- Upright side member of the framed back behind a media cabinet's open bays. Two per back: 1,200 a year.
- Datum: the wall of the rear post's rebate, at mid-height.
- The rebate is 20 mm wide and 16 mm deep. Its screw holes are 10 mm from the wall, at 0 and ±120 mm, for 4 x 35 mm countersunk screws with 8 mm heads. The back must end flush with the post.
- Height available, from shelf to cabinet top: 334 mm.
- A 6 mm panel and the tongues of two rails, 6.2 mm thick and 8 mm long, enter the edge away from the wall. The rails' shoulders stand 30.5 mm from the wall; the panel and the tongues reach to 22.5 mm from it. The rails sit at the very top and bottom.
- A 150 N push along the cabinet's top sends about 40 N along the stile, and up to 105 N across it at the outer screws.
- Seen from inside the bays; seasonal humidity.

The stile has to overlap the post for its screws and still offer an edge for the panel. In maple, 30 mm wide and 16 mm thick, it covers 19.5 mm of the rebate, keeps 0.5 mm of room at the wall and shows 10.5 mm beyond the post. It is 333.5 mm long, so it never holds the cabinet top up.

One groove, 6.4 mm wide and 8.5 mm deep, runs the whole length. It takes the panel in the middle and the rails' tongues at the ends, so the moulded stock needs no stopped cuts.

Three countersunk 4.5 mm holes stand 9.5 mm from the outer edge, over the post's pilot holes. Each head ends 8 mm short of the groove. The outer two take up to 105 N each across the stile; the 40 N along it adds some 13 N to each screw.

The holes are symmetrical about mid-height, so the same stile turns end for end to serve the other side.

The part in FreeCAD (millimetres):

```python
"""Back stile, lying along x: x = 0 is mid-height, z = 0 the outer edge, 0.5 mm from the rebate's wall; -y faces the cabinet's rear."""

import FreeCAD as App
import Part
from FreeCAD import Vector

HEIGHT, WIDTH = 760, 1390
POST = 48
EASE = 1.5  # radius on the long edges of moulded stock
SLACK = 0.5  # under tenons and behind panels' edges
SHEET_FIT = 0.4  # room for a sheet at its thickest: plywood 6 to EN 315
GROOVE = 8  # how far a panel enters its frame
PLY = 6  # the back's panel
PLY_GROOVE = PLY + SHEET_FIT
TOP_T = 22
SHELF_Z = 404
SPAN = WIDTH - 2 * POST
UNDER_TOP = HEIGHT - TOP_T
CLEAR = 4.5
SINK = 8
STILE_SCREWS = (-120, 0, 120)
BACK_T = 16
REBATE_W = 20
STILE_W = 30
BAY_H = UNDER_TOP - SHELF_Z
BACK_W, BACK_H = SPAN + 2 * (REBATE_W - SLACK), BAY_H - SLACK
REBATE_X = (SPAN + REBATE_W) / 2
STILE_SCREW_IN = BACK_W / 2 - REBATE_X


def stick(length, thick, high):
    """Moulded stock along x, with eased edges."""
    body = Part.makeBox(length, thick, high, Vector(-length / 2, -thick / 2, 0))
    long_edges = [e for e in body.Edges if abs(e.tangentAt(e.FirstParameter).x) > 0.99]
    return body.makeFillet(EASE, long_edges)


def edge_groove(body, length, z):
    """Groove in an edge for an upright panel."""
    depth = GROOVE + SLACK
    corner = Vector(-length / 2, -PLY_GROOVE / 2, z - depth)
    return body.cut(Part.makeBox(length, PLY_GROOVE, depth, corner))


result = stick(BACK_H, BACK_T, STILE_W)
result = edge_groove(result, BACK_H, STILE_W)
for x in STILE_SCREWS:
    start = Vector(x, -BACK_T / 2, STILE_SCREW_IN)
    hole = Part.makeCylinder(CLEAR / 2, BACK_T, start, Vector(0, 1, 0))
    sink = Part.makeCone(SINK / 2, 0, SINK / 2, start, Vector(0, 1, 0))
    result = result.cut(hole.fuse(sink))

Part.show(result)
```
